Each knee of a drawing compass turns on a small hidden sleeve, which also takes the joint's screw. There are two knees, so we need 600,000 a year.

Datum: the middle plane of the joint. A metal tongue 2.5 mm thick, with a 3.0 mm bore, turns between two plastic fork cheeks, which are moulded 2.6 mm apart. The cheeks have 2.96 mm bores, and their outer seats lie 2.45 mm in front of and behind the plane. Behind the rear seat is a hexagonal pocket, 4.7 mm across flats and 1.15 mm deep.

An M2 × 4 screw enters from the front and bears through a disc spring 0.5 mm thick on the front seat. It must squeeze the cheeks on the tongue with about 200 N, and go on doing so as the plastic wears. The screw is turned with one screwdriver, with no tool behind.

The sleeve must never take the squeeze itself. It is 4.5 mm long below its head, while the seats are 4.9 mm apart. The difference is 0.4 mm. Drawing the cheeks in on the tongue takes 0.1 mm of it, which leaves 0.3 mm for wear before the disc spring would press on the sleeve instead of the cheek.

Its diameter of 2.96 mm fills the cheeks' bores and lets the tongue turn with 0.04 mm of play. A hexagon 4.5 mm across flats and 1 mm thick sits in the rear pocket, so the screw can be tightened from the front alone and nothing stands proud behind.

The M2 thread runs right through, and the screw engages over 3.2 mm. The wall round it is 0.48 mm; 200 N on 3.7 mm² gives about 53 MPa, which brass bears. The sleeve is cold-headed, drilled, tapped and nickel-plated, which wastes little metal at this volume.

The model, in FreeCAD:

```python
"""Knee sleeve. z = 0 is the rear seat, 2.45 mm behind the joint's middle plane, and z points to the rear."""

import math

import FreeCAD as App
import Part
from FreeCAD import Vector

KNEE_SEAT = 2.45
SCREW_D = 2
JOINT_BORE, SLEEVE_PLAY, SLEEVE_AF, SLEEVE_HEAD_H, SQUEEZE = 3, 0.04, 4.5, 1, 0.4
SLEEVE_D = JOINT_BORE - SLEEVE_PLAY
KNEE_SLEEVE_L = 2 * KNEE_SEAT - SQUEEZE
length = KNEE_SLEEVE_L
chamfer = 0.15

# Hexagon on z = 0; the joint turns on the sleeve, which ends short of the screw's seat
corner_r = SLEEVE_AF / math.cos(math.pi / 6) / 2
corners = [
    Vector(corner_r * math.cos(i * math.pi / 3), corner_r * math.sin(i * math.pi / 3), 0)
    for i in range(6)
]
head = Part.Face(Part.makePolygon(corners + corners[:1])).extrude(Vector(0, 0, SLEEVE_HEAD_H))
barrel = Part.makeCylinder(SLEEVE_D / 2, length - chamfer, Vector(0, 0, chamfer - length))
tip = Part.makeCone(SLEEVE_D / 2 - chamfer, SLEEVE_D / 2, chamfer, Vector(0, 0, -length))
bore = Part.makeCylinder(SCREW_D / 2, length + SLEEVE_HEAD_H + 2, Vector(0, 0, -length - 1))
sleeve = head.multiFuse([barrel, tip]).cut(bore).removeSplitter()

result = sleeve
Part.show(result)
```
